Above each of four polishing heads, an air cylinder that presses the head down needs a seat on top of four pillars. All sizes count from the head's axis: the cylinder has a 45 mm collar and four M10 threads, 16 mm deep, on a 72 mm square; the pillars stand on the same diagonals at 106 mm radius, with M10 threads in their ends; and an 80 mm square servo motor, centred 126 mm to one side, rises through the seat's level. At 5 bar the 80 mm piston pushes the seat up with 5027 mm² × 0.5 MPa = 2.5 kN, in a dry space, and the maker builds 160 of these heads a year.

The seat only has to join eight screws in one plane, so a flat plate of S235 does it, laser cut, drilled and zinc plated.

It is 176 mm square. The pillar holes then lie 13 mm from two edges, and the corners are rounded to 13 mm about them. The motor's near face is 86 mm from the axis and the plate's edge would be at 88 mm, so that side has a notch 104 mm wide and 12 mm deep, which leaves 10 mm of air.

The thickness is 15.88 mm. Each corner carries 628 N over the 55 mm from cylinder screw to pillar, 35 N m. Across the 119 mm of metal beside the screw hole that is about 7 MPa, so the plate hardly gives. An M10 x 30 screw still enters the cylinder by 14 mm, short of the thread's end.

The middle hole is 45.3 mm and centres the cylinder by its collar. All eight screw holes are 11 mm.

The part in CadQuery (millimetres):

```python
"""Cylinder plate."""

import cadquery as cq

MODULE = 3
GEAR_TEETH = 60
PINION_TEETH = 24
PINION_X = MODULE * (GEAR_TEETH + PINION_TEETH) / 2
PILLAR_R = 106
CYLINDER_PLATE_T = 15.88
CLEAR = {4: 4.5, 5: 5.5, 6: 6.6, 8: 9, 10: 11, 12: 13.5, 16: 17.5}
CYLINDER_TG = 72  # spacing of the four screws, both ends
CYLINDER_B = 45  # centring collar diameter d11, both ends

plate = cq.Workplane("XY").rect(176, 176).extrude(CYLINDER_PLATE_T).edges("|Z").fillet(13)

# the servo motor passes
motor_pocket = (
    cq.Workplane("XY")
    .center(PINION_X, 0)
    .rect(100, 104)
    .extrude(CYLINDER_PLATE_T)
    .edges("|Z")
    .fillet(10)
)
plate = plate.cut(motor_pocket)

plate = (
    plate.faces(">Z")
    .workplane(origin=(0, 0, 0))
    .hole(CYLINDER_B + 0.3)
    .faces(">Z")
    .workplane(origin=(0, 0, 0))
    .polarArray(PILLAR_R, 45, 360, 4)
    .hole(CLEAR[10])
    .faces(">Z")
    .workplane(origin=(0, 0, 0))
    .rarray(CYLINDER_TG, CYLINDER_TG, 2, 2)
    .hole(CLEAR[10])
)

result = plate
```
